Where the 36 mm chromed rod of a spring balancer leaves its can, a bush guides it. The can's cover offers a bore of 44 mm, 38 mm long. Outside the cover, a wiper cap with a recess 57 mm across and 4 mm deep is bolted over the bush, and the room beyond it holds grease. The rod slides up to 260 mm as the robot arm leans, slowly and many times an hour. With the can nearly level, its weight and the friction in its eyes press the rod sideways with an estimated 1.5 kN. Plan for 80 bushes a year.

Slow sliding under grease, with some dust about, suits phosphor bronze on a chromed rod. The bush is turned complete from bar.

It fills the cover's bore over 38 mm and has a 4 mm flange, so it guides over 42 mm. The pressure is then 1,500 / (36 × 42) = 1.0 MPa, which is low for greased bronze.

The outside is 44.08 mm, a press fit in the 44 mm bore. Pressing closes the inside by up to as much, so I bore it to 36.2 mm; at least 0.12 mm of play is left for the rod and the grease.

The flange is 56 mm across and fits the wiper cap's recess. Held between cap and cover, the bush cannot creep out with the rod.

CAD program (CadQuery, mm):

```python
"""Guide bush."""

import cadquery as cq


def tight(d):
    """The size of a shaft that is shrunk into an H7 hole: twice the hole's tolerance or more over it."""
    return round(d + min(0.0016 * d + 0.01, 0.1), 2)


PULL_ROD_D = 36
GUIDE_BUSH, GUIDE_BUSH_BORE = [(56, -4, 0), (tight(44), 0, 38)], PULL_ROD_D + 0.2

edge = 0.5

(flange_d, bottom, shoulder), (shank_d, _, top) = GUIDE_BUSH

result = (
    cq.Workplane("XY", origin=(0, 0, bottom))
    .circle(flange_d / 2)
    .extrude(shoulder - bottom)
    .edges("%CIRCLE")
    .chamfer(edge)
    .faces(">Z")
    .workplane()
    .circle(shank_d / 2)
    .extrude(top - shoulder)
    .faces(">Z")
    .workplane()
    .hole(GUIDE_BUSH_BORE)
    .faces(">Z")
    .edges()
    .chamfer(edge)
    .faces("<Z")
    .edges(cq.selectors.RadiusNthSelector(0))
    .chamfer(edge)
)
```
